- Shows the reading of a size 100 pressure gauge on a white dial, over 270°.
- Scale, as radii from the shaft: short ticks from 37 to 41 mm, long ticks from 34 to 41 mm. Ticks are 5.4° apart; a reader must judge half a division.
- Hub: a 3.0 mm seat, 0.5 mm long, in front of a 5 mm shoulder. The hub's front edge is spread to 3.8 mm over the pointer.
- The shoulder stands 3.7 mm in front of the dial. Dial screw heads rise 2.1 mm from the dial at 20 mm radius. The glass is 2.5 mm in front of the pointer's front face.
- The dial stands upright, and a hairspring gives the shaft as little as 0.036 N mm, so the weight must be well balanced: under 0.015 N mm.
- Behind glass, sunlit, -40 to +60 °C.
- 40,000 a year.

Balance decides the material and the tail. Aluminium 5052, 0.5 mm thick, is light and stamps cleanly.

The blade reaches 39 mm, so its tip overlaps the short ticks by 2 mm and leaves their outer ends visible. It tapers from 4.4 mm at the tail to 0.8 mm at the tip. Half a division at that radius is 1.8 mm, more than twice the tip's width, so it can be judged.

A tail of 15 mm works as a counterweight. The remaining imbalance is 810 mm³ of area moment × 0.5 mm × 2.68 mg/mm³ × 9.81 m/s², or about 0.011 N mm, under a third of the spring's least torque. Without the tail it would be about 0.016 and miss the limit.

A 9 mm boss surrounds the 3 mm hole and gives the spread hub edge a firm rim. Corners are rounded so that the black paint holds on them.

The model, in CadQuery:

```python
"""Pointer."""

import cadquery as cq

SEAT_D = 3
POINTER_T = 0.5
POINTER_L = 39
POINTER_TAIL = 15
POINTER_BOSS_D = 9
POINTER_TIP_W, POINTER_TAIL_W = 0.8, 4.4

boss = cq.Workplane("XY").circle(POINTER_BOSS_D / 2).extrude(POINTER_T)

result = (
    cq.Workplane("XY")
    .polyline([
        (POINTER_L, -POINTER_TIP_W / 2),
        (POINTER_L, POINTER_TIP_W / 2),
        (-POINTER_TAIL, POINTER_TAIL_W / 2),
        (-POINTER_TAIL, -POINTER_TAIL_W / 2),
    ])
    .close()
    .extrude(POINTER_T)
    .union(boss)
    .edges("|Z")
    .fillet(0.6 * POINTER_T)
    .faces(">Z")
    .workplane(origin=(0, 0, 0))
    .hole(SEAT_D)
)
```
